We need the first gear on a small 12,000 rpm motor in a robot's track drive. The motor shaft is 2 mm in diameter with a knurl standing at 2.014 mm. The gear meshes with an acetal wheel of 40 teeth, module 0.5, 20 degrees, profile shift -0.4 and 3 mm wide, at a centre distance of 12.5 mm. That wheel can float 0.2 mm either way along its axis. Stalled, the motor gives 0.0077 N m through its driver. The gears run in silicone grease inside an open housing, and the need is two a year.

The centre distance fixes the tooth count: 2 x 12.5 / 0.5 - 40 = 10. A standard 10-tooth gear would be undercut at the root. Shifting the profile out by 0.4 brings the limit down to 17 x (1 - 0.4) = 10.2 teeth, so almost no undercut is left, and it matches the wheel's -0.4.

The tips stand at 6.4 mm and the root at 4.15 mm, leaving about 1.1 mm of brass round the bore. The tooth load is only 0.0077 N m / 2.5 mm = 3 N.

Brass runs well against acetal and cuts cleanly at this size. The blank is turned, reamed to 2 mm to press onto the knurl, and hobbed. I make it 4 mm wide, 0.5 mm beyond the wheel on each side, so the mesh stays full when the wheel floats.

The model, in FreeCAD:

```python
"""Motor pinion."""

import math
import FreeCAD as App
import Part
from FreeCAD import Vector

UP = Vector(0, 0, 1)
MODULE, PRESSURE_ANGLE, SHIFT, BACKLASH, ROOT_FLARE = 0.5, 20, 0.4, 0.04, 0.06  # pinions are shifted out, wheels in
MOTOR_TEETH = 10
MOTOR_PINION_W = 4
MOTOR_SHAFT_D = 2


def polar(centre, radius, angle):
    return Vector(
        centre[0] + radius * math.cos(math.radians(angle)),
        centre[1] + radius * math.sin(math.radians(angle)),
        0,
    )


def tip_diameter(teeth, shift):
    return MODULE * (teeth + 2 + 2 * shift)


def gear_outline(teeth, shift):
    """Involute teeth, the first one centred on +x."""
    angle = math.radians(PRESSURE_ANGLE)
    pitch, tip = MODULE * teeth / 2, tip_diameter(teeth, shift) / 2
    base, root = pitch * math.cos(angle), tip - 2.25 * MODULE
    thickness = MODULE * (math.pi / 2 + 2 * shift * math.tan(angle)) - BACKLASH
    flank = []
    for k in range(5):
        r = base + (tip - base) * (k / 4) ** 1.5
        roll = math.acos(min(1.0, base / r))
        flank.append((r, math.degrees(thickness / (2 * pitch) + math.tan(angle) - angle - math.tan(roll) + roll)))
    step, foot, land = 360 / teeth, flank[0][1], flank[-1][1]
    heel = foot + math.degrees(ROOT_FLARE / root)
    sides = []
    for way in (-1, 1):
        line = Part.LineSegment(polar((0, 0), root, way * heel), polar((0, 0), base, way * foot))
        spline = Part.BSplineCurve()
        spline.interpolate([polar((0, 0), r, way * half) for r, half in flank])
        sides.append([line.toShape(), spline.toShape()])
    tip_arc = Part.Arc(*[polar((0, 0), tip, way * land) for way in (-1, 0, 1)]).toShape()
    root_arc = Part.Arc(*[polar((0, 0), root, turn) for turn in (heel, step / 2, step - heel)]).toShape()
    tooth = sides[0] + [tip_arc] + sides[1][::-1] + [root_arc]
    return Part.Face(Part.Wire([edge.rotated(Vector(0, 0, 0), UP, k * step) for k in range(teeth) for edge in tooth]))


pinion = gear_outline(MOTOR_TEETH, SHIFT).extrude(UP * MOTOR_PINION_W)
pinion = pinion.cut(Part.makeCylinder(MOTOR_SHAFT_D / 2, MOTOR_PINION_W + 2, Vector(0, 0, -1)))

result = pinion
Part.show(result)
```
